Two of a flying toy car's four rotors turn clockwise, seen from above, and push air down. Heights are from the top of the motor's can.

- Shaft: 1 mm in diameter, standing 5 mm out of the can. It goes straight into this part, which must not rub on the can.
- Clips round the can's edge rise to 1.3 mm, at radii from 3.5 to 5.5 mm.
- The next rotor's axis is 42 mm away and has the same disc. The body's wall is 22.1 mm from this axis, and its ribs pass 12 mm above the can.
- Lift: 26 gf in a hover near 29,500 rpm, for no more than 1.5 mN m. At full throttle 41 gf (0.4 N) near 37,000 rpm.
- It turns inside the body, but a finger or a stray object may hit it through the openings.
- 200,000 a year, fitted by hand.

The next rotor limits the disc: 40 mm leaves 2 mm between the blades and about the same to the wall. In so small a disc I use four blades for more area. They are 6 mm wide at a radius of 11 mm and taper to 2.4 mm at the tip.

The blade's angle falls from 30 degrees at 7 mm to 16 at the tip, as the tip moves faster. The section is cambered, 0.8 mm thick in the middle and 0.35 mm at its edges. Whether it reaches 26 gf within the torque is to be tested.

I mould it in PA6, which is tough enough for knocks.

The other two rotors take this part's mirror image, and in one colour only the slant of the blades would tell the two apart. On the wrong shaft it would push air up. So I mould this one in black, and the other is grey. Black goes on the front left and rear right shafts.

The hub is 3.2 mm across and 5.4 mm high. Its 0.95 mm bore grips the shaft. The bore is blind, 4.2 mm deep, so its floor stops on the shaft's tip with the hub 0.8 mm above the can. The blades pass about 1 mm above the clips.

The part in FreeCAD (millimetres):

```python
"""Clockwise propeller, moulded in black; its mirror image is grey. z = 0 is the hub's foot, 0.8 mm above the top of the motor's can."""

import FreeCAD as App
import Part
from FreeCAD import Vector
from math import hypot, radians, tan

PROP_D = 40
SIDES = (1, -1)  # a blade's back, its face
DRAFT = 0.6
LIFT_SHAFT = (1, 5)
BLADES, BLADE_T, BLADE_EDGE, BLADE_Z, PROP_HUB, PROP_GAP = 4, 0.8, 0.35, 3.2, (3.2, 5.4), 0.8
BLADE_ROWS = [(1, 2, 1.5), (3.5, 3.8, 2.6), (7, 5.6, 3.2), (11, 6, 2.9), (15, 5.4, 2.1), (18, 4.2, 1.4), (PROP_D / 2 - 0.1, 2.4, 0.7)]


def post(x, y, z0, z1, d, draft=DRAFT):
    """A round pin of diameter d at z0 that narrows toward z1 (widens, with a negative draft)."""
    return Part.makeCone(d / 2, d / 2 - abs(z1 - z0) * tan(radians(draft)), abs(z1 - z0), Vector(x, y, z0), Vector(0, 0, z1 - z0))


def press_bore(d, depth):
    """A blind bore from z = 0, with a lead-in. Its floor stops on the shaft's tip."""
    return Part.makeCylinder(d / 2, depth).fuse(post(0, 0, 0, 0.3, d + 0.25, 30))


def propeller_bore():
    return press_bore(LIFT_SHAFT[0] - 0.05, LIFT_SHAFT[1] - PROP_GAP)


def camber_line(radius, width, rise, hand, skin_side=0):
    """Trailing edge, crown and leading edge of a blade's section, or of its back (1) or face (-1). hand 1 turns anticlockwise, seen from above."""
    edge, crest = (BLADE_Z + skin_side * thick * hypot(1, rise / width) / 2 for thick in (BLADE_EDGE, BLADE_T))
    return [Vector(radius, -hand * width / 2, edge - rise / 2), Vector(radius, 0, crest + 0.05 * width), Vector(radius, hand * width / 2, edge + rise / 2)]


hand = -1

sections = []
for radius, width, rise in BLADE_ROWS:
    back, face = (camber_line(radius, width, rise, hand, way) for way in SIDES)
    sections.append(Part.Wire([
        Part.Arc(*back).toShape(),
        Part.LineSegment(back[2], face[2]).toShape(),
        Part.Arc(*face[::-1]).toShape(),
        Part.LineSegment(face[0], back[0]).toShape(),
    ]))
blade, (hub_d, hub_h) = Part.makeLoft(sections, True, False, False, 8), PROP_HUB  # solid, smooth, open, up to degree 8

# The hub's seam lies between two blades
hub = post(0, 0, 0, hub_h, hub_d).rotated(Vector(0, 0, 0), Vector(0, 0, 1), 45)
blades = [blade.rotated(Vector(0, 0, 0), Vector(0, 0, 1), i * 360 / BLADES) for i in range(BLADES)]
prop = hub.multiFuse(blades).cut(propeller_bore())

result = prop
Part.show(result)
```
